The front of a robot's crossbeam is an open channel, and this cover keeps dust and fingers out of the rails and belt while the carriage reaches round it. It fixes only to the two columns, 480 mm apart and 25 mm wide, by M4 threads 258.5 mm either side of the middle and 14 mm above and below the beam's centre line. Measured from the columns' front face, carriage parts run 3 mm behind it and the head 18 mm in front; the carriage's necks pass 35.5 mm above and below the centre line. Someone may lean on it with 100 N, and 300 are needed a year.

The strip spans 480 mm with no support between and must not touch the carriage 3 mm behind it. A flat sheet would be too limp, so I extrude a shallow arched section in 6063-T6, 69 mm high and 11 mm deep, with a skin of about 2 mm. By a hand sum, 100 N at mid-span bends it by less than 2 mm. It leaves 1 mm to each neck and 7 mm to the head.

Four ribs run along the inside, a pair astride each screw line, 6 mm apart. They bear on the columns and take the screws' pull, which would otherwise dish the skin. The extrusion is sawn to 530 mm, so it covers both columns, and drilled with four 4.5 mm holes. Its ends lie open to the hand, so their edges are broken by 0.3 mm before anodising.

CAD program (FreeCAD, mm):

```python
"""Beam strip, lying on its back: z runs to the robot's front from the columns' front face, y runs up from the beam's centre line."""

import math

import FreeCAD as App
import Part
from FreeCAD import Vector

BOTH = (-1, 1)
CLEAR = {3: 3.4, 4: 4.5, 5: 5.5, 6: 6.6}
BREAK = 0.3  # edge break where a hand meets a cut edge
BASE_W = 480
COLUMN_W = 25
STRIP_H, STRIP_FLAT, STRIP_D, STRIP_SCREW = 69, 50, 11, (258.5, 14)


def grid(a, b, at=(0, 0)):
    """The corners of an a x b bolt pattern."""
    return [(at[0] + i * a / 2, at[1] + j * b / 2) for i in BOTH for j in BOTH]


def outline(corners, x):
    """A face through corners (a, b) or (a, b, radius)."""
    points = [Vector(x, c[0], c[1]) for c in corners]
    bends = []
    for i, c in enumerate(corners):
        p = points[i]
        if len(c) < 3:
            bends.append([p])
            continue
        radius = c[2]
        back = (points[i - 1] - p).normalize()
        ahead = (points[(i + 1) % len(points)] - p).normalize()
        half = back.getAngle(ahead) / 2
        reach = radius / math.tan(half)
        middle = p + (back + ahead).normalize() * (radius / math.sin(half) - radius)
        bends.append([p + back * reach, middle, p + ahead * reach])
    edges = []
    for i, bend in enumerate(bends):
        edges.append(Part.LineSegment(bends[i - 1][-1], bend[0]).toShape())
        if len(bend) == 3:
            edges.append(Part.Arc(*bend).toShape())
    return Part.Face(Part.Wire(edges))


def mirrored(half):
    """The corners of a symmetric outline, from those on its right."""
    return [*half, *[(-c[0], *c[1:]) for c in reversed(half)]]


edge, flat = STRIP_H / 2, STRIP_FLAT / 2
end = BASE_W / 2 + COLUMN_W

section = outline(mirrored([(flat, STRIP_D, 6), (edge, 5, 3), (edge, 0), (edge - 2, 0), (edge - 2, 4, 1), (flat - 0.6, STRIP_D - 2, 4)]), -end)
strip = section.extrude(Vector(2 * end, 0, 0))

# ribs that take the screws' pull
ribs = [
    Part.makeBox(2 * end, 1.5, STRIP_D - 1, Vector(-end, k * STRIP_SCREW[1] + j * 3.75 - 0.75, 0))
    for k in BOTH
    for j in BOTH
]
strip = strip.multiFuse(ribs).removeSplitter()

# its sawn ends lie open
sawn = [e for e in strip.Edges if abs(abs(e.CenterOfMass.x) - end) < 1e-4]
strip = strip.makeChamfer(BREAK, sawn)

for u, v in grid(2 * STRIP_SCREW[0], 2 * STRIP_SCREW[1]):
    strip = strip.cut(Part.makeCylinder(CLEAR[4] / 2, 2, Vector(u, v, STRIP_D - 2)))

result = strip
Part.show(result)
```
